A motorised turntable needs a finger that ends its travel, first by tripping a switch and then by hitting a fixed pin. The finger hangs from the turning plate, 64 mm from the axis.

Distances are downward from the plate's underside.
- The plate is 12 mm thick and has an M8 through thread.
- The finger passes through a 24 mm hole in a wheel that turns with it, at 27 to 32 mm.
- Hardened stop pins, 10 mm in diameter, begin at 42.3 mm.
- Limit switches begin at 50.3 mm. A disc magnet, 6 × 3 mm, must pass 1.5 to 3 mm above them.
- If the drive stalls against a pin, it gives 120 N m.
- It works in vacuum; one is needed.

At stall the pin pushes with 120 / 0.064 = 1.9 kN, about 45 mm below the plate. That is 86 N m at the root.

The body is 20 mm in diameter, 2 mm clear all round in the wheel's hole. A broad shoulder matters, because the stud resists tipping over its edge: 86 / 0.010 = 8.6 kN. On the 6 mm thread relief that gives about 300 MPa. 6061-T6 would yield at about 275; 7075-T6 holds. Aluminium also leaves the magnet's field alone.

The finger is 48.3 mm long. It overlaps the pins by 6 mm and passes 2 mm over the switches. The magnet is glued into a 6.1 mm pocket in the tip.

It is turned from bright bar with an 11 mm M8 stud. A 3.5 mm cross hole at mid-length takes a tommy bar for tightening.

The model, in CadQuery:

```python
"""Swing dog, drawn tip up: z = 0 is the shoulder, on the plate's underside, and z rises toward the tip, which hangs down in use."""

import cadquery as cq

RELIEF = {4: (2.9, 1.2), 6: (4.4, 1.6), 8: (6, 2)}  # DIN 76, short: diameter, width
LEAD_IN = 0.5
MAGNET_D, MAGNET_H = 6, 3
DOG_GAP, TOMMY_D = 8, 3.5  # a dog's tip passes this far over the seat of the reed switches
PEDESTAL_TOP = 149
DECK_T = 10
DECK_TOP = PEDESTAL_TOP + DECK_T
SWING_DOG_D = 20
SWING_DOG_THREAD = 8
SWING_DOG_STUD = 11
PLATE_TOP = 240
PLATE_T = 12.7
SPIDER_T = 12
SPIDER_Z = PLATE_TOP - PLATE_T - SPIDER_T


def relief(size):
    """At the root of a stud that points down from z = 0."""
    d, width = RELIEF[size]
    return cq.Workplane("XY").circle(size).circle(d / 2).extrude(-width)


SWING_DOG = SWING_DOG_D, SPIDER_Z - DECK_TOP - DOG_GAP, SWING_DOG_THREAD, SWING_DOG_STUD


def stop_dog(d, length, thread, stud):
    """It meets the stop pins; the magnet in its tip works the limit switches."""
    body = (
        cq.Workplane("XY")
        .circle(d / 2)
        .extrude(length)
        .edges(">Z")
        .chamfer(LEAD_IN)
        .edges("<Z")
        .chamfer(0.3)
        .faces(">Z")
        .workplane()
        .hole(MAGNET_D + 0.1, MAGNET_H)
    )
    shank = (
        cq.Workplane("XY")
        .circle(thread / 2)
        .extrude(-stud)
        .edges("<Z")
        .chamfer(LEAD_IN)
        .cut(relief(thread))
    )
    tommy = (
        cq.Workplane("YZ", origin=(0, 0, length / 2))
        .circle(TOMMY_D / 2)
        .extrude(d, both=True)
    )
    return body.union(shank).cut(tommy)


result = stop_dog(*SWING_DOG)
```
